Five joints of a small humanoid, at hips, waist and shoulders, are held from one side only, and each needs a plain bearing that stops its output disc from tilting. Measured from the servo's top face, a 1 mm wall with a 17.5 mm hole lies on the servo, a 16 mm horn stands through it to 3.5 mm, and an aluminium disc, 21 mm across or 18 mm at the shoulders, is screwed on the horn; a shim of 17.5 mm bore, nominally 0.3 mm thick, goes on the wall to adjust the height. The worst tilt is 1.36 N·m at hips and waist, about 147 N near the rim, turning at up to 400°/s in short moves with grease; ten a year.

The ring has to slide against aluminium, fill a thin gap and stay centred. Acetal runs well on metal with a little grease and turns easily from bar, which suits ten pieces.

- **Height:** wall and shim leave 2.2 mm below the horn's face. The flange is 2.17 mm thick, so 0.03 mm of play remains, and the shim corrects each joint's scatter.
- **Centring:** a 17.4 mm spigot, 1 mm long, goes through the shim and 0.7 mm into the wall's hole. No screw or glue is needed.
- **Bore:** 16.06 mm, so the horn just turns in it.
- **Land:** with a 21 mm flange, the large disc bears on a ring about 2.4 mm wide. If a third of it carries the 147 N, the pressure is 147 / 46 = 3.2 MPa, low for acetal.

Under the shoulders' smaller disc the land is only about 0.9 mm wide, which I accept for the lighter arms.

The model, in FreeCAD:

```python
"""Thrust ring. z = 0 is the spigot's end, 0.3 above the servo's top face with the nominal shim; the disc lies toward +z."""

import FreeCAD as App
import Part
from FreeCAD import Vector

T = 1
PIVOT_PLAY = 0.06
HORN_D = 16
HORN_Z = 3.5
HORN_WALL_GAP = 1.5
YAW_DISC_D = 21
HORN_PASS = HORN_D + HORN_WALL_GAP
SHIM_T, RING_PLAY = 0.3, 0.03  # each ring's shim is picked from 0.1 to 0.5, so that its joint turns freely with 0.05 of end play at most
RING_D, RING_T, RING_SPIGOT = YAW_DISC_D, HORN_Z - T - SHIM_T - RING_PLAY, 1  # ring and shim fill the gap between wall and disc


def flanged_ring(bore, d, length, flange, lip):
    tip = Part.makeCone(d / 2 - 0.15, d / 2, 0.15)
    spigot = Part.makeCylinder(d / 2, length - 0.15, Vector(0, 0, 0.15))
    disc = Part.makeCylinder(flange / 2, lip, Vector(0, 0, length))
    hole = Part.makeCylinder(bore / 2, length + lip + 2, Vector(0, 0, -1))
    return tip.multiFuse([spigot, disc]).cut(hole).removeSplitter()


result = flanged_ring(HORN_D + PIVOT_PLAY, HORN_PASS - 0.1, RING_SPIGOT, RING_D, RING_T)
Part.show(result)
```
